One conductor in a relay socket: it joins a screw terminal to a spring contact further in and higher up. Origin on the screw's axis at the underside of the screw pad; x points toward the incoming wire, z up, mm.

- An M3 screw passes through the pad into a nut below. Wires up to 1.7 thick lie on each side of the screw and are clamped with about 830 N.
- The pad's seat allows 6 in width, from x -3.7 to 3.1, and must stop the pad turning.
- The spring contact is welded on at x -17.85, y 4.05, on a face at z 9.5. It has a round dimple, 0.8 across and 0.2 high, to locate it.
- The lead leaves the seat through a slot 3.1 wide centred on y -0.5, and runs along a side wall on the -y side.
- Any rise must stay within 2.5 of the contact's centre, on that same side.
- 5 A continuous at 250 V, little heat.
- 500,000 a year.

The conductor has to turn a corner and climb 9 mm, and a progressive die does both from flat brass 0.5 thick. Silver plating keeps the joints good.

The lead is 2.3 wide, so the section is 1.15 mm². The path from screw to contact is about 31 mm, which gives 0.062 x 0.031 / 1.15 = 1.7 milliohms, or 42 mW at 5 A.

The pad is 5.9 wide, so wires on both sides of the screw lie on metal. Its bevelled back corners and the off-centre lead key it in its seat. The hole is 3.2 for the M3 screw.

From the pad the lead runs straight back at y -0.5, turns square toward the contact, and rises 1.9 short of the contact's centre. That keeps the riser's outer face 2.15 away, inside the 2.5 allowed. Bends have an inner radius of 0.6, more than the thickness, so the brass does not crack. A 0.8 hole at the end takes the contact's dimple and fixes its place before welding.

The part in CadQuery (millimetres):

```python
"""Strip 1."""

import cadquery as cq

COLUMN_PITCH = 4.4
COLUMNS = [(i - 1.5) * COLUMN_PITCH for i in range(4)]
NC_X = -9.75
BAY_PITCH = 7.1
BAYS = [(i - 1.5) * BAY_PITCH for i in range(4)]
UPPER_X, PAD_Z = 19.8, 23  # an upper terminal's screw axis and pad underside; this one lies a step out and down
STEP_X, STEP_Z = 8.4, 11.8
LOWER_X = UPPER_X + STEP_X
STRIP_T, STRIP_W, BEND_R, CORNER_R = 0.5, 2.3, 0.6, 0.3
PAD_BACK, PAD_FRONT, PAD_W, PAD_VEE, PAD_HOLE = 3.65, 3, 5.9, 1.35, 3.2  # for M3 and 1.5 mm2 wire
PAD = [(-PAD_BACK, PAD_W / 2 - PAD_VEE), (PAD_VEE - PAD_BACK, PAD_W / 2), (PAD_FRONT, PAD_W / 2)]
LANE = 0.5  # the outer leads run so far outside their screws
SEAT_Z, SIDE_DROP = 20.2, 1.9  # strip's underside at the spring contact; crank from the contact's centre
HEEL_X = 0.6  # from the relay's blade to the contact's weld
DIMPLE_D = 0.8

# The strip as seen from its screw, +x toward the wire
seat_x = -(NC_X - HEEL_X) - LOWER_X
seat_y = BAYS[3] - COLUMNS[3]
rise = SEAT_Z - PAD_Z + STEP_Z
at = seat_y - SIDE_DROP
lane = -LANE


def strip_plan():
    """The screw pad and its lead, from above."""
    half = STRIP_W / 2
    # along the side wall, then inward
    lead = [
        (0, lane - half),
        (seat_x - half, lane - half),
        (seat_x - half, seat_y + half),
        (seat_x + half, seat_y + half),
        (seat_x + half, lane + half),
        (0, lane + half),
    ]
    pad = PAD + [(x, -y) for x, y in reversed(PAD)]
    return (
        cq.Workplane("XY")
        .polyline(pad)
        .close()
        .extrude(STEP_Z, both=True)
        .union(cq.Workplane("XY").polyline(lead).close().extrude(STEP_Z, both=True))
        .edges("|Z")
        .filter(lambda e: e.Center().x < -0.01)
        .fillet(CORNER_R)
    )


def cranked_sheet():
    """Sheet bent up to the seat, with the flat that carries the pad."""
    near, far = at - STRIP_T / 2, at + STRIP_T / 2
    top = rise + STRIP_T
    section = [
        (-PAD_W, 0),
        (far, 0),
        (far, rise),
        (PAD_W, rise),
        (PAD_W, top),
        (near, top),
        (near, STRIP_T),
        (-PAD_W, STRIP_T),
    ]

    def at_crank(edge):
        return abs(edge.Center().y - at) < STRIP_T

    def inside(edge):
        return STRIP_T / 2 < edge.Center().z < rise + STRIP_T / 2

    band = (
        cq.Workplane("YZ", origin=(seat_x, 0, 0))
        .polyline(section)
        .close()
        .extrude(PAD_W / 2, both=True)
        .edges("|X")
        .filter(lambda e: at_crank(e) and inside(e))
        .fillet(BEND_R)
        .edges("|X")
        .filter(lambda e: at_crank(e) and not inside(e))
        .fillet(BEND_R + STRIP_T)
    )
    start = seat_x + PAD_W / 2
    flat = cq.Workplane("XY", origin=(start, -PAD_W, 0)).box(
        PAD_FRONT - start, 2 * PAD_W, STRIP_T, centered=False
    )
    return band.union(flat)


screw_hole = cq.Workplane("XY").circle(PAD_HOLE / 2).extrude(STRIP_T)
dimple = cq.Workplane("XY", origin=(seat_x, seat_y, rise)).circle(DIMPLE_D / 2).extrude(STRIP_T)

result = cranked_sheet().intersect(strip_plan()).cut(screw_hole).cut(dimple)
```
